We need a shield across the nose of a remote-controlled slope mower. It turns branches up and over, away from the engine behind it.

Take the bumper's axis as datum. The bumper is a 42 mm steel tube across the machine, straight for 485 mm each side of the middle. Behind it runs a 50 x 50 mm steel frame tube, parallel to it, with its centre 124 mm back and its top face 22 mm above the datum. Its corners are rounded to 4 mm, and its front edge ends 273 mm each side of the middle, where the frame turns to the rear at 45 degrees. The shield joins these two and is never taken off.

It should cover at least the middle 500 mm and reach at least 100 mm above the datum. Hirers push the bumper into posts with up to 2,000 N; two brackets carry that, so the shield need only stay sound. It works outdoors in wet grass. 200 a year.

A flat sheet from the bumper upwards would end in a free edge that branches could bend. So I fold the sheet over and bring it down to the frame tube: with the two tubes and their brackets it makes a triangle, and both long edges can be welded.

The front face rises to the rear at about 49 degrees from level, so branches slide up it. Its lower edge lies tangent on the bumper tube. The rounded ridge stands 106 mm above the bumper's axis and 65 mm behind it. The return drops at 64 degrees and lands on the flat of the frame tube's top face, clear of its rounded corner. Only the last 12 mm at each end run out over the edge where the frame turns back; the weld stops short of them.

It is 574 mm wide, in 3 mm S235, which welds readily to both tubes. Laser cutting and one fold of about 112 degrees, with a 3 mm inside radius, make it without any tool of its own. Once welded in, it is powder coated together with the frame.

The part in FreeCAD (millimetres):

```python
"""Front plate. x across, y to the rear, z up from the ground; the bumper's axis lies at y = -597, z = 434."""

import math
import FreeCAD as App
import Part
from FreeCAD import Vector

TUBE = 50
RAIL_Z = 431
RAIL_TOP = RAIL_Z + TUBE / 2
BUMPER_D = 42
BUMPER_Y = -597
BUMPER_Z = 434
FRONT_PLATE_W, FRONT_PLATE_T = 574, 3
FRONT_RIDGE = (-531, 545)
FRONT_HEEL = -488


def polar(r, degrees, about=(0, 0)):
    return (about[0] + r * math.cos(math.radians(degrees)), about[1] + r * math.sin(math.radians(degrees)))


def heading(a, b):
    return math.degrees(math.atan2(b[1] - a[1], b[0] - a[0]))


def outline(points, x):
    """A face across the x axis at x, through points (y, z), or (y, z, radius) where the corner is rounded."""
    marks = []
    for a, b, c in zip(points[-1:] + points[:-1], points, points[1:] + points[:1]):
        at = Vector(x, b[0], b[1])
        if len(b) < 3 or not b[2]:
            marks.append([at])
            continue
        u = (Vector(x, a[0], a[1]) - at).normalize()
        v = (Vector(x, c[0], c[1]) - at).normalize()
        half = math.acos(u.dot(v)) / 2
        marks.append([at + u * (b[2] / math.tan(half)), at + (u + v).normalize() * (b[2] / math.sin(half) - b[2]), at + v * (b[2] / math.tan(half))])
    edges = []
    for m, n in zip(marks, marks[1:] + marks[:1]):
        if len(m) == 3:
            edges.append(Part.Arc(*m).toShape())
        if (m[-1] - n[0]).Length > 1e-6:
            edges.append(Part.LineSegment(m[-1], n[0]).toShape())
    return Part.Face(Part.Wire(edges))


def folded(points, t, r, x):
    """The section at x of a sheet t thick that lies to the left of the line through points; r is the inside radius of its bends."""
    ways = [Vector(b[0] - a[0], b[1] - a[1], 0).normalize() for a, b in zip(points, points[1:])]
    right, left = [], []
    for p, u, v in zip(points, ways[:1] + ways, ways + ways[-1:]):
        turn, n = u.cross(v).z, Vector(-u.y - v.y, u.x + v.x, 0) * (t / (1 + u.dot(v)))
        radii = (0, 0) if abs(turn) < 1e-9 else (r + t, r) if turn > 0 else (r, r + t)
        right.append((*p, radii[0]))
        left.append((p[0] + n.x, p[1] + n.y, radii[1]))
    return outline(right + left[::-1], x)


def front_plate_line():
    """The plate's outer face, from its heel on the front tube over the ridge to where it lies on the bumper."""
    r = BUMPER_D / 2 + FRONT_PLATE_T
    foot = polar(r, heading((BUMPER_Y, BUMPER_Z), FRONT_RIDGE) + math.degrees(math.acos(r / math.dist(FRONT_RIDGE, (BUMPER_Y, BUMPER_Z)))), (BUMPER_Y, BUMPER_Z))
    heel = (FRONT_HEEL, RAIL_TOP + FRONT_PLATE_T * math.cos(math.radians(heading(FRONT_RIDGE, (FRONT_HEEL, RAIL_TOP)))) + 0.05)
    return [heel, FRONT_RIDGE, foot]


section = folded(front_plate_line(), FRONT_PLATE_T, FRONT_PLATE_T, -FRONT_PLATE_W / 2)
front = section.extrude(Vector(FRONT_PLATE_W, 0, 0))

result = front
Part.show(result)
```
